This piece closes the open end of a traction motor and holds its rear bearing. The datum is the housing's end face, 146 mm across, with a 115.05 mm bore and four M6 threads on a 134 mm circle. A 6202 bearing (35 mm outside, 11 mm wide) sits from that face outward, and a spring pushes it outward with 60 N. A brake of 1.9 kg and 8 N m bolts on 14 mm out, by three M5 screws on a 90 mm circle. A cover with a 110 mm bore seats round it, 12 mm out. Inside, an encoder reader seats 3 mm within the housing, on two M3 screws 28 mm apart, their line 37.5 mm from the axis. The reader's middle and one brake screw lie on the same radius, 22.5 degrees counterclockwise from an M6 thread, seen from outside. The motor runs at 3,000 rpm. Volume: 20 a year.

The bearing must sit on the stator's axis, or the magnet gap becomes uneven. So the spigot that enters the housing and the bearing seat are turned in one chucking, from aluminium 6061-T6, which also carries the motor's heat away.

The spigot is 115 in diameter and 3 long, and its end is the reader's seat. The bearing seat is 34.98, a light press. A lip with a 29 mm bore stands outside the bearing and takes the spring's 60 N, so this bearing fixes the shaft's position.

The flange is 12 thick, and a raised face 2 higher, 109.95 across, centres the cover and carries the brake. Brake torque puts only 8 / (3 x 0.045) = 59 N on each screw. The M5 threads are blind, 12 deep, so no dust enters the motor along them. The piece is anodised with the fits masked.

CAD program (build123d, mm):

```python
"""End shield. z runs outward along the motor's axis, and the housing's end face lies at z = 118."""

import math
from build123d import *

BEARING_FIT = 0.02  # seats N7; both rings are pressed, so the ball bearings are ordered as 2RS C3
READER_SCREW = 17
READER_PITCH = 28
BEARING_6202 = (15, 35, 11)
STATOR_D = 115
CAN_D = 146
CAN_PCD = 134
HOUSING_END = 118
SHIELD_IN, SHIELD_END, BRAKE_Y = HOUSING_END - 3, HOUSING_END + 12, HOUSING_END + 14
COVER_BORE = 110
SPEED_RING_D = 40
SPEED_GAP = 0.5
SPEED_ANGLE = 225
BRAKE_PCD = 90
METRIC = {3: (3.4, 0.5, 5.5, 5.5, 2.4), 4: (4.5, 0.7, 7, 7, 3.2), 5: (5.5, 0.8, 8.5, 8, 4.7), 6: (6.6, 1, 10, 10, 5.2), 8: (9, 1.25, 13, 13, 6.8),
          10: (11, 1.5, 16, 16, 8.4), 12: (13.5, 1.75, 18, 18, 10.8), 16: (17.5, 2, 24, 24, 14.8), 20: (22, 2.5, 30, 30, 18)}
CLEAR = {d: row[0] for d, row in METRIC.items()}
TAP_DEPTH = {3: 10, 5: 12, 6: 17}  # blind holes, full thread
SIDES = (-1, 1)
UNDER_TOP = (Align.CENTER, Align.CENTER, Align.MAX)


def half_section(points):
    """A turned piece's section through (diameter, z) corners; a third number chamfers that corner."""
    with BuildSketch() as sketch:
        Polygon(*[(p[0] / 2, p[1]) for p in points], align=None)
        for p in points:
            if len(p) > 2:
                chamfer(sketch.vertices().sort_by_distance((p[0] / 2, p[1], 0))[0], p[2])
    return Plane.XZ * sketch.sketch.face()


def circle_of(d, count, start=0):
    return [(d / 2 * math.cos(a), d / 2 * math.sin(a)) for a in (math.radians(start + 360 * k / count) for k in range(count))]


def round_bar(d, z0, z1, points=((0, 0),), mode=Mode.ADD):
    """Upright cylinders in the open part."""
    with Locations(*[(*p, (z0 + z1) / 2) for p in points]):
        Cylinder(d / 2, abs(z1 - z0), mode=mode)


def bored(d, depth, places):
    """Holes in the open part, along -z of each place."""
    with Locations(*places):
        Cylinder(d / 2, depth, align=UNDER_TOP, mode=Mode.SUBTRACT)


def tapped(d, places):
    """Blind tapped holes in the open part: the thread, and the core hole three pitches deeper."""
    pitch = METRIC[d][1]
    bored(d, TAP_DEPTH[d], places)
    bored(d - pitch, TAP_DEPTH[d] + 3 * pitch, places)


CAN_SCREWS = circle_of(CAN_PCD, 4, 22.5)
BRAKE_SCREWS = circle_of(BRAKE_PCD, 3, SPEED_ANGLE)
SPEED_READER = Rot(0, 0, SPEED_ANGLE - 90) * Pos(0, SPEED_RING_D / 2 + SPEED_GAP, SHIELD_IN) * Rot(180, 0, 0)
SPEED_READER_SCREWS = [SPEED_READER * Pos(s * READER_PITCH / 2, -READER_SCREW) for s in SIDES]
BEARING_END = HOUSING_END + BEARING_6202[2]
END_SHIELD = [(BEARING_6202[1] - BEARING_FIT, SHIELD_IN, 0.8), (STATOR_D, SHIELD_IN, 0.8), (STATOR_D, HOUSING_END), (CAN_D, HOUSING_END, 0.5), (CAN_D, SHIELD_END, 0.5), (COVER_BORE - 0.05, SHIELD_END),
              (COVER_BORE - 0.05, BRAKE_Y, 0.5), (29, BRAKE_Y, 0.5), (29, BEARING_END), (BEARING_6202[1] - BEARING_FIT, BEARING_END)]

with BuildPart() as shield:
    revolve(half_section(END_SHIELD), Axis.Z)
    round_bar(CLEAR[6], HOUSING_END, SHIELD_END, CAN_SCREWS, Mode.SUBTRACT)
    tapped(3, SPEED_READER_SCREWS)
    tapped(5, [Pos(*p, BRAKE_Y) for p in BRAKE_SCREWS])

result = shield.part
```
